This piece is the straight middle of an inflatable boat hull. Distances run from its aft end.

- Stern and bow sections, each 277.8 mm in outside diameter, lap at least 30 mm into its ends and are glued there with a 0.1 mm glue line. The two joints are 1,040 mm apart, end to end.
- Two air valves with M36 threads sit on one line at 495 and 750 mm. A 90 x 90 mm doubler is bonded inside at each.
- A dividing wall is bonded inside from 630 to 660 mm, so each valve serves its own chamber.
- A separate 50 mm wide outside strap is available to close a lengthwise seam.
- Working pressure is 0.25 bar; the valves relieve at 0.3 bar.
- It lives in sun, fresh and salt water, and is dragged over banks.
- It must roll up for storage.
- 20 are needed a year.

The tube must hold air, fold and take glue, so I use polyester fabric coated with polyurethane, 1 mm thick. Over the 277.8 mm end sections and their glue line this gives 280 mm outside.

At 0.3 bar the hoop load is 0.03 x 140 = 4.2 N/mm. Coated polyester of this weight bears some 50 N/mm, so the seam decides, not the cloth.

The blank is a plain rectangle, 1,040 mm long and about 877 mm round at mid-thickness. It is cut flat and laid round a mandrel, which needs no mould. Its long edges meet opposite the valves. There the 50 mm strap laps each edge by 25 mm, and its glue carries 0.17 MPa.

The two valve holes are 36.5 mm, which passes the M36 thread with 0.25 mm all round and leaves the doublers to carry the load past the hole.

The model, in build123d:

```python
"""Hull tube. The valves lie on top and the long seam underneath. X runs forward, and the tube's aft end lies at X = 140."""

from build123d import *

HULL_R = 140
SKIN = 1
STERN_X, BOW_X = 140, 1180  # ends of the straight tube
VALVE_XS = (635, 890)
VALVE_HOLE = 36.5

with BuildPart() as tube:
    with BuildSketch(Plane.YZ.offset(STERN_X)):
        Circle(HULL_R)
        Circle(HULL_R - SKIN, mode=Mode.SUBTRACT)
    extrude(amount=BOW_X - STERN_X)
    with Locations(*[(x, 0, HULL_R) for x in VALVE_XS]):
        Hole(VALVE_HOLE / 2, depth=10)

result = tube.part
```
